A camera inside a patrol robot's turning head needs a dark window all round, without a joint in its view. The window is also the top of the machine, so it takes rain, sun, hail and the odd thrown stone. We make 100 robots a year.

The datum is the window's rim, on the head's vertical axis. A painted bowl below has its edge 1 mm under the rim, at a radius of 131, and the two outlines should run into each other. A fixing ring is bonded inside and reaches 10 above the rim. The camera's tilt axis is 75 above the rim, and it looks from 20 degrees down to 45 up. Its lead loops up to 155 above the rim. Everything else inside stays within a radius of 117.

Polycarbonate stands up to stones, and smoked it hides the camera while letting it see. It has to be a UV-stabilised grade, because the plain one yellows and turns brittle in the sun. The wall is 3 mm.

The outline swells from a radius of 131.6 at the rim, flush with the bowl, to 155.5 at 73 above, then closes 190 above the rim. That puts the widest part almost level with the camera's axis, so the view outward meets the wall close to square. It also makes the mouth 263 wide under a body of 311, which a sheet formed over a solid tool couldn't leave. I blow it in one piece, cut it along the rim and polish it, so no seam crosses the view.

Looking 20 degrees down, the line of sight meets the wall a little over 20 above the rim, clear of the ring's 10. The ring may still shade the lower edge of the picture there, which has to be tested. Inside, 187 of height leaves about 30 above the camera's lead. There are no holes; the bonded ring does the fastening.

The model, in CadQuery:

```python
"""Dome. The head's axis is z, measured from the floor; the rim lies at z = 1310."""

import math
import cadquery as cq

HEAD_R, HEAD_MID, HEAD_TOP, HEAD_FULLNESS, HEAD_UNDER, DOME_T = 155.5, 1383, 1500, 2.3, 120, 3
SEAM_Z = 1309
SEAM_GAP = 1


def sin(degrees):
    return math.sin(math.radians(degrees))


def cos(degrees):
    return math.cos(math.radians(degrees))


def head_body(inset=0):
    """The full ellipsoid of the head, about the pan axis."""
    points = []
    for k in range(-8, 9):
        high = HEAD_TOP - HEAD_MID if k > 0 else HEAD_UNDER
        way = (cos(k * 11.25) if abs(k) < 8 else 0, abs(sin(k * 11.25)))
        size = (way[0] ** HEAD_FULLNESS + way[1] ** HEAD_FULLNESS) ** (-1 / HEAD_FULLNESS)
        normal = cq.Vector(
            way[0] ** (HEAD_FULLNESS - 1) / HEAD_R,
            math.copysign(way[1] ** (HEAD_FULLNESS - 1), k) / high,
        ).normalized()
        point = cq.Vector(HEAD_R * size * way[0], HEAD_MID + math.copysign(high * size * way[1], k)) - normal * inset
        points.append((point.x, point.y))
    return (
        cq.Workplane("XZ")
        .spline(points, tangents=[(1, 0), (-1, 0)])
        .close()
        .revolve(360, (0, 0), (0, 1))
    )


above_seam = (
    cq.Workplane("XY")
    .workplane(offset=SEAM_Z + SEAM_GAP)
    .rect(3 * HEAD_R, 3 * HEAD_R)
    .extrude(HEAD_TOP - SEAM_Z + 10)
)

dome = head_body().cut(head_body(DOME_T)).intersect(above_seam)

result = dome
```
